Swings the lid of a cart's hood forward by 75 degrees. Datum: the hinge axis, at the cart's middle; x to the rear, z up, in mm.

- Two fixed lugs, outer faces 139 apart, carry shoulder screws of 8.
- A fixed plastic ledge lies between axis and lid. Its rear edge is at x 6, z 78, and must be cleared through the whole swing.
- The lid's mounting block has its underside at z 120, with two 4.2 screws at x 44, 40 to each side.
- A gas spring of 200 N, 165 to 265 long between ball studs, stands on the right. Its fixed ball is 266 from the axis, 41 degrees above the rear. It must hold the lid open, yet not lift it when shut.
- On each lug a stop screw's head, 10 across, sits 46.6 above the axis.
- 400 a year.

The axis lies below the ledge and the lid above it, so the hinge has to reach round. Each side is a gooseneck: it runs to the rear from the axis, then curves up on an inner radius of 88 mm. The ledge's edge is 78 mm from the axis, so the curve passes it with about 10 mm to spare. With the lid fully open, the straight part of each arm stands about 7 mm behind it.

Both goosenecks and the web under the lid are folded from one laser-cut blank of 6 mm, which keeps the two pivots in line. The legs stand 140 mm apart inside, 0.5 mm clear of each lug.

The gas spring's stud sits 95 mm from the axis at 41 degrees. Shut, the spring points straight at the axis and cannot lift the lid. Open, it has nearly the full 95 mm as its lever, roughly 20 N m. If one leg took all of that, its 14 x 6 mm arm would see about 100 MPa, which S355 carries easily.

At 75 degrees the arms' edges meet the stop screws.

CAD program (CadQuery, mm):

```python
"""Lid hinge. Two goosenecks that reach over the fixed plastic ledge, folded from one blank; drawn about their axis."""

import math
import cadquery as cq

HINGE_AT = (-648, 305)
HINGE_Y = 76
HINGE_T = 6
HINGE_R = (88, 102)
HINGE_WEB = (-622, -586, 425)
STRUT_ANGLE = 41
SIDES = (-1, 1)


def polar(r, angle, about=(0, 0)):
    return (about[0] + r * math.cos(math.radians(angle)), about[1] + r * math.sin(math.radians(angle)))


def block(half_width, top, radius):
    """A long block along x with its two upper edges rounded."""
    return (
        cq.Workplane("XY", origin=(0, 0, -20))
        .box(240, 2 * half_width, top + 20, centered=(True, True, False))
        .edges("|X and >Z")
        .fillet(radius)
    )


def side(depth=200):
    """A workplane seen from the side, from which to extrude through both goosenecks."""
    return cq.Workplane("XZ", origin=(0, depth / 2, 0))


STRUT_PIN = polar(sum(HINGE_R) / 2, STRUT_ANGLE)  # about the lid's hinge

x0, x1, z = HINGE_WEB[0] - HINGE_AT[0], HINGE_WEB[1] - HINGE_AT[0], HINGE_WEB[2] - HINGE_AT[1]
y, (inner, outer) = HINGE_Y - HINGE_T / 2, HINGE_R

# the folded sheet, with radius 10 inside
sheet = block(HINGE_Y, z, 10 + HINGE_T).cut(block(HINGE_Y - HINGE_T, z - HINGE_T, 10))

# the gooseneck's outline
neck = side().circle(outer).circle(inner).extrude(200)
neck = neck.intersect(side().polyline([(x0, -7), (outer + 1, -7), (outer + 1, z), (x0, z)]).close().extrude(200))
web = side().polyline([(x0, z + 1), (x0, inner - 1), (x1, inner - 12), (x1, z + 1)]).close().extrude(200)
arm = side().polyline([(0, -7), (inner + 5, -7), (inner + 5, 7), (0, 7)]).close().extrude(200)
eye = side().circle(11).extrude(200)

hinge = sheet.intersect(neck.union(web).union(arm).union(eye))

# holes for the axle, the lid's screws and the strut's pin
hinge = hinge.cut(side().circle(8.2 / 2).extrude(200))
hinge = hinge.cut(
    cq.Workplane("XY", origin=(0, 0, z - HINGE_T - 1))
    .pushPoints([((x0 + x1) / 2, s * 40) for s in SIDES])
    .circle(4.5 / 2)
    .extrude(2 * (HINGE_T + 1))
)
hinge = hinge.cut(
    cq.Workplane("XZ", origin=(0, y + HINGE_T, 0)).pushPoints([STRUT_PIN]).circle(6 / 2).extrude(2 * HINGE_T)
)

result = hinge
```
